Keeps the front bearing of a servo motor in its seat. Yearly need: 10,000. Datum is the bearing's rear face; distances run toward the rotor.
- Bearing: outer ring 40 mm across, to be clamped; inner ring 24.4 mm across, which spins and must stay free.
- The shield's face round the bearing lies at -0.2, inside a recess 64 mm across. It has three M3 threads, 7 mm deep, on a 51 mm circle.
- A shaft collar 23 mm across spins through the middle. The plate is put over it before the bearing is fitted.
- Potting starts at 6.2, from a radius of 21 mm outward; nothing may touch it, screw heads included.
- Thrust on the bearing: 68 N toward the rotor.
- Dry, but exposed to damp in storage.

A flat ring is enough: S355, pierced and blanked, tumbled to take off the burr, and zinc plated against damp.

The 34 mm bore lets the plate reach 3 mm in over the bearing, so it covers the face of the outer ring. It stays well away from the inner ring, and clears the spinning collar by 5.5 mm all round. The outside is 60 mm, which leaves 2 mm to the recess.

The thickness is set from both sides. The plate has to bend over the 0.2 mm by which the bearing stands proud, and still press hard on it, so it should be stiff. But an M3 cap head adds 3 mm, and only 6.2 mm is free. At 2.5 mm the heads end at 5.5 and keep 0.7 mm from the potting.

Three 3.4 mm holes on the 51 mm circle put the screws just 5.5 mm outside the ring's edge, so little of their force is lost in bending. Shared among the three, the thrust is only 23 N a screw.

The model, in FreeCAD:

```python
"""Bearing plate."""

import math
import FreeCAD as App
import Part
from FreeCAD import Vector

M3_HOLE = 3.4
PLATE_D, PLATE_BORE, PLATE_T, PLATE_PCD = 60, 34, 2.5, 51


def polar(r, degrees):
    return r * math.cos(math.radians(degrees)), r * math.sin(math.radians(degrees))


def circle_of(d, count=3, start=0):
    """Evenly spaced points on a pitch circle."""
    return [polar(d / 2, start + 360 * k / count) for k in range(count)]


def tube(bore, d, length):
    return Part.makeCylinder(d / 2, length).cut(
        Part.makeCylinder(bore / 2, length + 2, Vector(0, 0, -1))
    )


plate = tube(PLATE_BORE, PLATE_D, PLATE_T)
holes = [
    Part.makeCylinder(M3_HOLE / 2, PLATE_T + 2, Vector(x, y, -1))
    for x, y in circle_of(PLATE_PCD)
]
plate = plate.cut(holes)

result = plate
Part.show(result)
```
